- Carries infrared light from a circuit board up into the well of a treat feeder, and the echo back, to tell whether treats still cover the feed wheel.
- Datum: the wheel's axis, and the underside of the deck at z 0.
- Lamp and sensor sit side by side on the board, whose face is at z -5, under a slot in the deck.
- The slot is 3.0 × 10.2 and centred 32.6 from the axis. The deck is 2 thick.
- Above it, the well's wall has a notch 10.7 wide.
- The wheel has radius 30.5 and its top at z 15.5, but a white stirrer, 18 wide, rises from its hub to z 50. The hopper's underside lies at z 25.
- The light must leave level, toward the axis, above the wheel.
- Crumbs and damp cloths reach the well's side.
- 60,000 a year, fitted from below.

The board lies flat under the deck, but the light has to look sideways nearly 30 mm higher up. A clear bar with a bevelled top does both: light climbs it, meets the 45° face and turns toward the wheel. Polycarbonate reflects totally beyond about 39°, so the bevel needs no coating.

The bar is 10 mm wide and 2.8 mm thick, a 0.1 mm gap a side in its slot. It ends at z 24.8, just under the hopper. The 1.8 mm bevel is on the outer edge, so the beam leaves more than 7 mm above the wheel.

At the foot, two ears widen it to 14 mm. They stop against the deck's underside, set its height and take the adhesive. The mould is polished, and the gate sits on an ear, away from the optical faces.

Lamp and sensor share the bar, so some light returns without meeting a treat; the electronics must subtract that. The stirrer stands in the beam, 22 mm from the bar at its nearest, and its echo changes as it turns. The level that counts as treats must lie above its strongest echo.

The model, in CadQuery:

```python
"""Level window. Light guide: its bevel turns the beam from the level board into the wheel's well.

Drawn lying down: x runs across the bar, y up from its foot, which is 2.5 below the deck's underside, and z away from
the wheel, from the face that is 31.2 from the wheel's axis. DECK_Z, WELL_TOP and GUIDE_Z are heights above the table.
"""

import cadquery as cq

DECK_Z = 110
WELL_TOP = 134.8
GUIDE_T = 2.8
GUIDE_W = 10
GUIDE_Z = (107.5, WELL_TOP)

height = GUIDE_Z[1] - GUIDE_Z[0]
foot = cq.Workplane("XY").box(GUIDE_W + 4, DECK_Z - GUIDE_Z[0], GUIDE_T, centered=(True, False, False))

result = (
    cq.Workplane("XY")
    .box(GUIDE_W, height, GUIDE_T, centered=(True, False, False))
    .union(foot)
    .faces(">Y")
    .edges(">Z")
    .chamfer(GUIDE_T - 1)
)
```
